This is the main steering spring of a skateboard truck: a block round the steering bolt that lets the hanger tip and brings it back.

From the floor of the cup washer beneath it: the washer is flat to 17.4 mm across, curves up with a 3.5 mm radius to 24.4 mm inside, and its rim ends at 3.2 mm. The hanger's seat is 14.5 mm up, 25.2 mm across, with a shallow wall. The bolt is 9.525 mm.

The hanger tips about 21° each way around a point 1.5 mm above its seat. The part must be lightly squeezed at rest, so that there is no dead spot in the middle. It takes 580 N in a landing and up to 2,000 N when tightened. Medium stiffness for a 100 kg rider; grit and damp; replaceable by hand. 100,000 a year.

The edge at the hanger goes down by 12.25 x sin 21°, about 4.4 mm, on every hard turn. That calls for a tall block of very resilient rubber: polyurethane of 90 Shore A, poured and cured in heated moulds.

Free height is 15.5 mm, so the 14.5 mm gap squeezes it by 1 mm at rest. The wide end is 24.5 and sits in the hanger's seat with 0.35 a side. From there the flank curves in to a 20 mm nose with a 2 mm edge radius, which clears the washer's corner and leaves room to bulge inside its rim.

The bore is 9.6 at the nose, close on the bolt, and opens by 0.6 degrees a side so that the core pin draws out. It is poured nose down; the flash then forms at the wide rim, where the hanger's seat hides it.

CAD program (OpenSCAD, mm):

```openscad
// Lower bushing.

$fn = 96;

BUSHING_D = 24.5;
BUSHING_BORE = 9.6;
BUSHING_DRAFT = 0.6;
LOWER_H = 15.5;
LOWER_BUSHING = [LOWER_H, 20, 2, 1];  // height, nose_d, nose_r, lean

// points along an arc from angle a to angle b, in n steps
function arc(centre, r, a, b, n) =
    [for (i = [0:n]) let (t = a + (b - a) * i / n) centre + r * [cos(t), sin(t)]];

// A barrelled cone with its wide end on z = 0, drawn upside down: in the truck its nose stands on the washer's floor.
module bushing(height, nose_d, nose_r, lean) {
    wide = [BUSHING_D / 2, 0];
    nose = [nose_d / 2, height];

    // centre and radius of the barrel arc, which leans inward at the wide end
    n = [-cos(lean), -sin(lean)];
    d = nose - wide;
    barrel_r = (d * d) / (2 * (d * n));
    c = wide + barrel_r * n;

    // centre of the nose rounding, and where it meets the barrel
    fy = height - nose_r;
    fx = c.x + sqrt(pow(barrel_r - nose_r, 2) - pow(fy - c.y, 2));
    shoulder = atan2(fy - c.y, fx - c.x);

    barrel = arc(c, barrel_r, shoulder, lean, 24);

    rotate_extrude()
        polygon(concat(
            [
                wide,
                [BUSHING_BORE / 2 + height * tan(BUSHING_DRAFT), 0],
                [BUSHING_BORE / 2, height]
            ],
            arc([fx, fy], nose_r, 90, shoulder, 24),
            [for (i = [1:len(barrel) - 2]) barrel[i]]
        ));
}

bushing(LOWER_BUSHING[0], LOWER_BUSHING[1], LOWER_BUSHING[2], LOWER_BUSHING[3]);
```
